Seal a valve stem where it leaves the neck. The stem is 9.44 mm in diameter and makes quarter turns, 5,000 each way over its life, in water at up to 80 °C and 41.4 bar.

Take the floor of the neck's stuffing box as datum. The box is 12 mm in diameter up to 2.7 mm, then 12.3 mm; the floor has a 9.5 mm hole for the stem. A gland nut presses from above with a flat ring, 11.9 mm outside and 9.6 mm inside. It first touches at about 3 mm and can be screwed 0.9 mm further down over the years. The seal is pushed down over the stem's top when the valve is built. Quantity: 200,000 a year.

A seal that is tightened from above should spread sideways when pressed and slide easily on the stem. PTFE does both and stands the hot water. I turn a plain ring from tube, 12 mm outside and 3 mm high.

The bore is 9.42 mm, 0.02 under the stem, so the ring already grips lightly before the gland is tightened. The wall is then 1.29 mm, which fills the box and leaves only narrow gaps at floor and gland for the PTFE to creep into.

The 3 mm height matches the gland's first touch. Of the 0.9 mm of later travel, the first 0.3 squeezes the new ring by a tenth, and the rest takes up wear.

One end has 0.3 mm chamfers inside and out. It goes in first, so that the ring starts over the stem and into the 12 mm box without shaving an edge.

The model, in FreeCAD:

```python
"""Packing, drawn upside down: its chamfered top lies on the floor of the stuffing box."""

import FreeCAD as App
import Part
from FreeCAD import Vector

STEM_HOLE = 9.5
STEM_D = STEM_HOLE - 0.06  # a running fit in the neck
PACKING_D = 12
PACKING_BORE = STEM_D - 0.02
PACKING_H = 3
PACKING_CHAMFER = 0.3  # on the end that goes in first


def ring(outside, bore, height):
    return Part.makeCylinder(outside / 2, height).cut(Part.makeCylinder(bore / 2, height))


packing = ring(PACKING_D, PACKING_BORE, PACKING_H)
top = max(packing.Faces, key=lambda face: face.CenterOfMass.z)
packing = packing.makeChamfer(PACKING_CHAMFER, top.Edges)

result = packing
Part.show(result)
```
